- Seals a plastic cable cap on the flat top of a painted aluminium cover, to IP43, and protects the wires that pass through.
- Origin midway between the cap's two screws, on the cover; x forward.
- Cap outline: (−8.5, −5), (−3.5, −14), (4.1, −14), (12.7, 0.9), (3.5, 14), (−3.5, 14), (−8.5, 5). The gasket shouldn't show outside it.
- The cap stands on two round feet, 5 mm across and 1 mm high, at (0, ±9.8). They fix the gap.
- The cover has a 10 mm hole at (−1.5, 0) through a wall 4.1 mm thick at its thinnest.
- Fifteen cores of 0.8 mm run through the hole and must not chafe on its edge.
- Indoor machine, some oil about. 20,000 a year.

The cap's feet leave a fixed gap of 1 mm, so the sheet's thickness alone sets the squeeze. At 1.3 mm it is pressed by 23%, however hard the screws are driven. Nitrile stands the oil.

The outline follows the cap but stays 0.4 mm inside it, so the rubber can spread without showing. Holes of 5.4 mm clear the feet.

For the wires I add a collar to the same moulding rather than a separate bush, which saves a small part to handle. It is 10 mm outside with a 0.8 mm wall, fills the cover's hole and leaves an 8.4 mm bore for the fifteen cores. At 4.2 mm long it reaches through the wall at its thinnest place. Where the wall is thicker, the last half millimetre of metal is bare but set back behind the collar's wall. A bevel at the collar's tip leads it into the hole.

The part in CadQuery (millimetres):

```python
"""Feedback gasket."""

import cadquery as cq

LEAD_IN = 0.4
MOULD_PLAY = 0.2
CAP_EDGE_R = 0.8
FOOT_D = 5
GASKET_T = 1.3
FEEDBACK_CAP_AT, FEEDBACK_SCREW_Y, FEEDBACK_HOLE_AT, FEEDBACK_HOLE_D = -83, 9.8, -84.5, 10
FEEDBACK_PLAN = [(-8.5, -5), (-3.5, -14), (4.1, -14), (12.7, 0.9), (3.5, 14), (-3.5, 14), (-8.5, 5)]
FEEDBACK_COLLAR_L = 4.2
COLLAR_WALL = 0.8


def turned(*points):
    """The solid of revolution about z of an outline of (r, z)."""
    return cq.Workplane("XZ").polyline(points).close().revolve(360, (0, 0), (0, 1))


plan = FEEDBACK_PLAN
screw_y = FEEDBACK_SCREW_Y
hole_x = FEEDBACK_HOLE_AT - FEEDBACK_CAP_AT
hole_d = FEEDBACK_HOLE_D
collar = FEEDBACK_COLLAR_L

r = hole_d / 2
sheet = (
    cq.Workplane("XY")
    .polyline(plan)
    .close()
    .offset2D(-2 * MOULD_PLAY, "intersection")
    .extrude(GASKET_T)
    .edges("|Z")
    .fillet(CAP_EDGE_R)
    .faces(">Z")
    .workplane(origin=(0, 0, 0))
    .pushPoints([(0, screw_y), (0, -screw_y)])
    .hole(FOOT_D + 2 * MOULD_PLAY)
)

result = (
    sheet.union(
        turned(
            (0, 0), (r, 0), (r, LEAD_IN - collar), (r - LEAD_IN / 2, -collar), (0, -collar)
        ).translate((hole_x, 0, 0))
    )
    .faces(">Z")
    .workplane(origin=(hole_x, 0, 0))
    .hole(2 * (r - COLLAR_WALL))
)
```
